Under the ceiling of a refrigerator's chamber, a fan draws in air and blows it down behind a cover, over the cold rear wall. This part carries the fan and guides the air; 12,000 a year.

Datum: a point on the ceiling's centreline; u to the right, v to the rear, in mm.
- Ceiling fixing points, each a 4 mm hole with a boss for a 3.5 mm screw behind: (0, −80) and (±80, 110).
- Radial fan, 75 across, 15 high, 50 g, axis at (0, 70). Its 48 mm inlet faces down, its outlet rearward. Fixing ears at (−30, 100) and (30, 40) lie 9 above the inlet face.
- The cover stands at v 172. Over u ±110 its top edge is 23 below the ceiling, and air must pass above it.
- Hang 30 at most below the ceiling; goods stand beneath.
- Keep fingers off the wheel.
- +3 to +16 °C, damp, wiped with 70% ethanol.

Fan carrier, duct and finger guard become one HIPS moulding: a tray 220 × 280 mm, open toward the ceiling, which serves as its lid.

- **Depth, 25 mm:** 2 mm of floor, 15 mm of fan and 8 mm of free space above it. The floor's upper face lies 23 mm down, level with the cover's edge.
- **Inlet:** seven slots, 4.5 mm wide, shorten toward the sides to follow the fan's round inlet. They open about 1,050 of its 1,810 mm² and keep fingers out.
- **Outlet:** the rear wall is cut away 180 mm wide from the ceiling down to 22 mm, so air passes over the cover's edge.
- **Fan:** two bosses 9 mm high meet its ears, with 2.3 mm bores for tapping screws.
- **Fixing:** three pillars reach the ceiling. They are bored from below to leave a 2 mm web, so a short screw is enough and the pillar walls stay near 1.8 mm.

Walls are 2 mm and lean 2° for release.

CAD program (CadQuery, mm):

```python
"""Fan housing. Air comes in through the floor and leaves at the rear, behind the evaporator cover."""

import math

import cadquery as cq

WALL = 2
DRAFT = 0.5
INNER_R = 0.5 * WALL
OUTER_R = 1.5 * WALL
FAN_R = 110
FAN_TAIL = 170
FAN_DEPTH = 25
FAN_SCREWS, BLOWER_Y, BLOWER_EARS, BLOWER_BOSS = [(0, -80), (-80, 110), (80, 110)], 70, [(-30, 30), (30, -30)], 9


def fan_outline(inset):
    return (
        cq.Sketch()
        .rect(2 * (FAN_R - inset), FAN_R + FAN_TAIL - 2 * inset)
        .vertices("<Y")
        .fillet(FAN_R - 5 - inset)
        .reset()
        .vertices(">Y")
        .fillet(4 - inset)
        .reset()
    )


def fan_body(inset, depth, r):
    """The outline, narrowing downwards from z = 0, with its bottom edge rounded."""
    return (
        cq.Workplane("XY")
        .center(0, (FAN_TAIL - FAN_R) / 2)
        .placeSketch(fan_outline(inset))
        .extrude(depth, taper=2)
        .faces(">Z")
        .edges()
        .fillet(r)
        .mirror("XY")
    )


def fan_outlet():
    return (
        cq.Workplane("XY")
        .center(0, FAN_TAIL - 1.5)
        .rect(180, 13)
        .extrude(FAN_DEPTH - WALL - 1, taper=3)
        .mirror("XY")
    )


def discs(d, places, start, height, draft=0):
    return cq.Workplane("XY", origin=(0, 0, start)).pushPoints(places).circle(d / 2).extrude(height, taper=draft)


def fillet_feet(body, d, r):
    """Round the feet of the bosses of diameter d, where they meet the floor."""
    return (
        body.edges()
        .filter(lambda e: abs(e.Center().z - floor) < 0.01 and abs(e.Length() - math.pi * d) < 0.01)
        .fillet(r)
    )


floor = WALL - FAN_DEPTH
bosses = [(x, y + BLOWER_Y) for x, y in BLOWER_EARS]

part = fan_body(0, FAN_DEPTH, OUTER_R)
part = part.cut(fan_body(WALL, -floor, INNER_R))
part = part.cut(fan_outlet())

part = part.union(discs(13, FAN_SCREWS, floor, -floor, 1))
part = fillet_feet(part, 13, INNER_R)
part = part.cut(discs(9.5, FAN_SCREWS, -FAN_DEPTH, FAN_DEPTH - WALL, 1))
part = part.cut(discs(4, FAN_SCREWS, -WALL, WALL))

part = part.union(discs(6.4, bosses, floor, BLOWER_BOSS, 1))
part = fillet_feet(part, 6.4, INNER_R / 2)
pilots = discs(2.3, bosses, 0, BLOWER_BOSS, DRAFT).mirror("XY").translate((0, 0, floor + BLOWER_BOSS))
part = part.cut(pilots)

for k in range(-3, 4):
    slot = (
        cq.Workplane("XY", origin=(7 * k, BLOWER_Y, -FAN_DEPTH))
        .box(4.5, 46 - 3 * k * k, WALL, centered=(True, True, False))
        .edges("|Z")
        .fillet(2)
    )
    part = part.cut(slot)

result = part
```
